A blade repair robot hangs from a sliding rope carriage on top of its mast, and this part joins the carriage's base to the mast. Measure x forward from the mast's rear face and y from its middle. The mast is an upright aluminium tube, 80 (x) by 50 by 6 mm. Two 4 mm aluminium plates, 40.4 mm apart, stand behind it and reach back to x = -62, flush with its top. The flat base above has six M8 threads: at x = -55 and -25 with y = ±10, and at x = 77 with y = ±37. The rope pulls up with 5.1 kN anywhere from x = -154 to 46, and to the side with up to 0.75 kN, 0.24 m above the mast's top. It works outdoors; 30 are needed a year.

A pull at x = -154 tips the base about its front screws and loads each rearmost M8 with about 2.8 kN.

I laser-cut the cap from 12 mm 6061, which welds to the mast and to both plates behind it. The rear screws then sit between two welded supports. With 2.8 kN at 10 mm from a support, a 27 mm wide strip, from the cap's end to halfway to the next screw, sees about 43 MPa. Side pull can load a front screw, 12 mm outside the mast, with 3.9 kN. The mast's side ends 3 mm ahead of that screw, and behind it the load spreads over some 18.5 mm, so the strip is 21.5 mm wide: 91 MPa. Welded 6061 yields at about 110, which leaves the front a margin of only 1.2. That is too thin for a part that a robot hangs from, so the cap drawn here must become 15 mm thick: 58 MPa, and a margin of 1.9. The carriage then sits 3 mm higher, and M8 x 30 screws still reach 15 mm into its base.

The outline, 156 x 94 mm, leaves 12 mm beyond the centres of the end holes and 10 mm beside those of the front ones, or 7.5 and 5.5 mm of metal. Screws go in from below, so their heads need room: the rear ones pass between the plates with nearly 4 mm to spare, and the front ones stand 5.5 mm clear of the mast's sides. The 9 mm holes are drilled in a jig.

The part in CadQuery (millimetres):

```python
"""Mast cap. x = 0 is its middle, 11 mm ahead of the mast's rear face; z = 0 is its underside, on the mast's top."""

import cadquery as cq

BOTH = (-1, 1)
CLEAR = {3: 3.4, 4: 4.5, 5: 5.5, 6: 6.6, 8: 9, 10: 11}
MAST_CAP = (156, 94, 12)
MAST_CAP_HOLES = [(x, s * y) for x, y in ((-66, 10), (-36, 10), (66, 37)) for s in BOTH]

size = MAST_CAP
d = CLEAR[8]
holes = MAST_CAP_HOLES
r = 4

result = (
    cq.Workplane("XY")
    .box(*size, centered=(True, True, False))
    .edges("|Z")
    .fillet(r)
    .faces(">Z")
    .workplane(origin=(0, 0, size[2]))
    .pushPoints(holes)
    .hole(d)
)
```
